- Covers the encoder at the rear of a servo motor and carries its cable outlet
- Datum: joint face, z rearward; X across, Y up
- End plate: 39.6 square; spigot 34.16 across, 3.2 long, with a 1 mm O-ring; M2.5 threads at ±(16.5, -11.8); screw heads 4.5 across and 2.5 high at ±(13.5, -15.9)
- Inside: steel cup 29.4 across to z 14, connector to z 17.6
- Outlet: flat gasket seat at Y 21.6, 22 wide, z 0.5 to 21; M2 screws at z 9, X ±8.2
- A plug 7 x 3.4 must pass at z 15.3, inside a rubber collar 0.85 thick
- A 3 mm hex key must pass along two corners, at 45° and 225° on a 46 circle
- At most 35 long, nothing proud of the rear face
- Washdown, IP65
- Yearly need: 50,000

The cap takes no shaft load. It has to seal, and its O-ring and gasket want seats that can be machined, so it is die-cast in A380 like a small pot, 21.5 mm long with a 1.8 mm end wall. That leaves about 2 mm over the connector.

The sides taper from 39.6 to 39 mm for the die, and two corners are hollowed for the hex key. A gasket wants a flat seat parallel to the axis, so a pedestal rises from the tapered top, formed by a slide and then milled. The window in it is 10.2 x 6 mm, which passes the plug with the collar in place.

Only the first 3.6 mm of the mouth is bored, to 34.2 mm, for the O-ring. Cored pockets clear the two screw heads. The cap's own screws run right through it, with their heads sunk in notches 2.5 mm deep.

CAD program (CadQuery, mm):

```python
"""Encoder cap. A station is a distance behind the motor's flange face; the joint face, z = 0, is at station 90."""

from math import sin, tan
import cadquery as cq

CORNER_R = 2.5
LEAD_IN = 0.3
PLATE_SCREW = (13.5, -15.9)
PLATE_END = 90
CAP_END, CAP_FRONT, CAP_REAR, CAP_EDGE_R = 111.5, 39.6, 39, 2
CAP_RELIEF = (6.7, 6, 3.2, 0.9)
CAP_SCREW = (16.5, -11.8)
CAP_NOTCH_W = 5.4
CAP_NOTCH_DEEP = 2.5
CAP_NOTCH_R = 0.5
CAP_BORE, CAP_BORE_DEEP, CAP_ROOM, CAP_WALL = 34.2, 3.6, (33.4, 32.2), 1.8
HEAD_POCKET = (5, 3.8, 17)  # over the rear plate's screws: mouth, floor, depth
PEDESTAL, PEDESTAL_R = 21.6, 2
ENCODER_WINDOW, ENCODER_WINDOW_R = (105.3, 10.2, 6), 1.8  # passes the board's plug: station, width, length; corner radius
OUTLET_THREAD, OUTLET_DRILL = 3, 3.8  # M2 holes in the pedestal
OUTLET_AT, OUTLET_SCREW, OUTLET_SCREW_Y = 90.4, 8.6, 8.2
OUTLET_SEAT = [(0.1, 11, 0.8), (10.9, 11, 1), (16.9, 8.3, 1), (20.6, 3.8, 1)]
CAP_L = CAP_END - PLATE_END


def diagonal(point):
    return [point, (-point[0], -point[1])]


def mirrored(half):
    return [(x, -y, *r) for x, y, *r in half] + half[::-1]


def shape(corners, plane="XY"):
    """A polygon of (x, y) or (x, y, corner radius)."""
    spans = []
    for k, corner in enumerate(corners):
        at = cq.Vector(*corner[:2])
        back, on = ((cq.Vector(*corners[n % len(corners)][:2]) - at).normalized() for n in (k - 1, k + 1))
        r, half = (corner[2] if len(corner) > 2 else 0), back.getAngle(on) / 2
        middle = at + (back + on).normalized() * (r / sin(half) - r)
        spans.append((r, at + back * (r / tan(half)), middle, at + on * (r / tan(half))))
    last = spans[-1][3]
    sketch = cq.Workplane(plane).moveTo(last.x, last.y)
    for r, start, middle, end in spans:
        sketch = sketch.lineTo(start.x, start.y)
        if r:
            sketch = sketch.threePointArc((middle.x, middle.y), (end.x, end.y))
    return sketch.close()


def turned(points):
    """A round piece on the Z axis, from (diameter, z) or (diameter, z, corner radius)."""
    return shape([(d / 2, *rest) for d, *rest in points], "XZ").revolve(360, (0, 0, 0), (0, 1, 0))


def from_above(height, z=0):
    """A plane over the axis on which x is the distance behind the joint face and y the offset across."""
    return cq.Plane(origin=(0, height, z), xDir=(0, 0, 1), normal=(0, 1, 0))


def relief_section(z, side, more):
    mouth, root, root_r, _ = CAP_RELIEF
    h = side / 2
    near, far = h - mouth - (mouth - root) / 2, h + root / 2
    corners = [(far, near), (far, far), (near, far), (h - root, h - root, root_r + more)]
    return shape(corners, cq.Plane.XY((0, 0, z))).val()


def cap_skin():
    """The cap's outside, from its joint face at z = 0, with the pedestal of the encoder outlet."""
    shrink = (CAP_FRONT - CAP_REAR) / 2
    front = cq.Sketch().rect(CAP_FRONT, CAP_FRONT).vertices().fillet(CORNER_R)
    rear = cq.Sketch().rect(CAP_REAR, CAP_REAR).vertices().fillet(CORNER_R - shrink)
    skin = (
        cq.Workplane()
        .placeSketch(front, rear.moved(cq.Location(cq.Vector(0, 0, CAP_L))))
        .loft(ruled=True)
        .faces(">Z").edges().fillet(CAP_EDGE_R)
    )

    relief = cq.Solid.makeLoft([relief_section(0, CAP_FRONT, 0), relief_section(CAP_L, CAP_REAR, shrink)], True)
    skin = (
        skin.cut(relief)
        .cut(relief.rotate(cq.Vector(0, 0, 0), cq.Vector(0, 0, 1), 180))
        .faces(">Z").edges()
        .filter(lambda e: e.Center().x * e.Center().y > 100)
        .fillet(CAP_RELIEF[3])
    )

    for x, y in diagonal(CAP_SCREW):
        way = 1 if x > 0 else -1
        notch = (
            cq.Workplane(origin=(0, 0, CAP_L - CAP_NOTCH_DEEP))
            .center(x + 3 * way, y)
            .slot2D(6 + CAP_NOTCH_W, CAP_NOTCH_W)
            .extrude(CAP_NOTCH_DEEP + 1, taper=-4)
        )

        def on_rim(edge):
            """Whether an edge is on the notch's outer rim, on the cap's top or its side."""
            c = edge.Center()
            beside = abs(c.y - y) < 3 and c.x * way > 13
            return beside and (c.z > CAP_L - 0.01 or c.x * way > 18.5)

        skin = skin.cut(notch).edges().filter(on_rim).fillet(CAP_NOTCH_R)

    front = (PLATE_END - OUTLET_AT, OUTLET_SEAT[0][1] + 0.2, PEDESTAL_R)
    seat = from_above(PEDESTAL, OUTLET_AT - PLATE_END)
    return skin.union(shape(mirrored([front, *OUTLET_SEAT[1:]]), seat).extrude(-3.2))


def cap_room():
    """What the die's core leaves: the encoder's room, and a pocket over each screw of the rear plate."""
    mouth, floor, depth = HEAD_POCKET
    room = turned([(0, 0), (CAP_ROOM[0], 0), (CAP_ROOM[1], CAP_L - CAP_WALL, 1.5), (0, CAP_L - CAP_WALL)])
    pocket = turned([(0, 0), (mouth, 0), (floor, depth, 0.8), (0, depth)])
    for x, y in diagonal(PLATE_SCREW):
        room = room.union(pocket.translate((x, y, 0)))
    return room


at, width, length = ENCODER_WINDOW
bore = turned([(0, 0), (CAP_BORE + 2 * LEAD_IN, 0), (CAP_BORE, 0.7), (CAP_BORE, CAP_BORE_DEEP), (0, CAP_BORE_DEEP)])
screws = cq.Workplane().pushPoints(diagonal(CAP_SCREW)).circle(2.7 / 2).extrude(CAP_L)
window = (
    cq.Workplane(from_above(PEDESTAL))
    .center(at - PLATE_END, 0)
    .rect(length, width)
    .extrude(-7)
    .edges("|Y").fillet(ENCODER_WINDOW_R)
)
cap = cap_skin().cut(cap_room()).cut(bore).cut(screws).cut(window)

outlet_screws = [(OUTLET_AT + OUTLET_SCREW - PLATE_END, side * OUTLET_SCREW_Y) for side in (-1, 1)]
for diameter, depth in ((2, OUTLET_THREAD), (1.6, OUTLET_DRILL)):
    cap = cap.cut(cq.Workplane(from_above(PEDESTAL)).pushPoints(outlet_screws).circle(diameter / 2).extrude(-depth))

result = cap
```
